- Red ring that frames the raised panel on the back of a palm-sized toy quadcopter. 200,000 a year.
- Datum: centre of the panel's rear end arc; x forward, z up.
- The panel is an oblong, 9.4 mm wide, with end-arc centres at x = 0 and 25.
- Round it runs a groove 1.35 mm wide and 0.5 mm deep. The groove's plane rises 3° toward the front.
- Four vertical holes of 1.24 mm pass through the shell at x = 5 and 17, y = ±5.375. The shell's inner pads end 1.8 mm below the surface beside the groove.
- Loads: fingers picking at it, and a 1.5 m fall of the 30.5 g craft.
- It must be glossy red and show no fixings. The line has hand presses and a soldering bench.

ABS takes a glossy red lacquer well, and at this volume the ring is injection moulded. The band is 1.05 mm wide and 1.05 mm high. It fills the 0.5 mm groove and stands 0.55 mm proud, with its outer top edge rounded to 0.4 mm. It clears the panel and the groove's outer wall by 0.15 mm a side.

Four 1.04 mm pegs go through the shell. Heat forms their ends into heads 1.9 mm across and 0.5 mm high against the inner pads, so no screw or glue shows outside. The pegs stand vertical while the ring follows the 3° slope. They therefore enter the holes straight, and the moulding still leaves its tool in one direction.

CAD program (CadQuery, mm):

```python
"""Trim, drawn as staked in the shell. For the mould set staked = False: the pegs are then straight, and reach 1.67 past the pads to make the heads.

The origin lies 10 ahead of the brief's datum, on the craft's floor: x here is the brief's x less 10.
"""

import math
import cadquery as cq

PLAY = 0.15  # a side, where one moulding sits in another
PANEL_X0, PANEL_X1, PANEL_R = -10, 15, 4.7
PLINTH_Z, PLINTH_TILT = 29.7, 3
PLINTH = cq.Plane(
    origin=(0, 0, PLINTH_Z),
    xDir=(math.cos(math.radians(PLINTH_TILT)), 0, math.sin(math.radians(PLINTH_TILT))),
    normal=(-math.sin(math.radians(PLINTH_TILT)), 0, math.cos(math.radians(PLINTH_TILT))),
)
TRIM_R0, TRIM_R1, TRIM_H, TRIM_SUNK = PANEL_R + PLAY, 5.9, 0.55, 0.5  # it stands in a groove
TRIM_PEGS = [(x, s * (TRIM_R0 + TRIM_R1) / 2) for x in (-5, 7) for s in (1, -1)]
PEG_D = 1.04
PEG_LEN = 1.8
PEG_HEAD_D = 1.9
PEG_HEAD_H = 0.5


def tan(degrees):
    return math.tan(math.radians(degrees))


def stadium(z, r):
    return cq.Workplane("XY", origin=((PANEL_X0 + PANEL_X1) / 2, 0, z)).slot2D(PANEL_X1 - PANEL_X0 + 2 * r, 2 * r)


def plinth_z(x):
    return PLINTH_Z + x * tan(PLINTH_TILT)


staked = True

slab = cq.Workplane(PLINTH).workplane(offset=-TRIM_SUNK).rect(60, 20).extrude(TRIM_SUNK + TRIM_H)
ring = (
    stadium(PLINTH_Z - 2, TRIM_R1)
    .extrude(6)
    .intersect(slab)
    .faces(cq.selectors.DirectionMinMaxSelector(PLINTH.zDir))
    .edges()
    .fillet(0.4)
    .cut(stadium(PLINTH_Z - 2, TRIM_R0).extrude(6))
)
for x, y in TRIM_PEGS:
    spare = 0 if staked else PEG_HEAD_H * (PEG_HEAD_D / PEG_D) ** 2
    foot = cq.Workplane("XY", origin=(x, y, plinth_z(x) - PEG_LEN - spare))
    ring = ring.union(foot.circle(PEG_D / 2).extrude(PEG_LEN + spare - TRIM_SUNK / 2))
    if staked:
        ring = ring.union(foot.circle(PEG_HEAD_D / 2).extrude(-PEG_HEAD_H))

result = ring
```
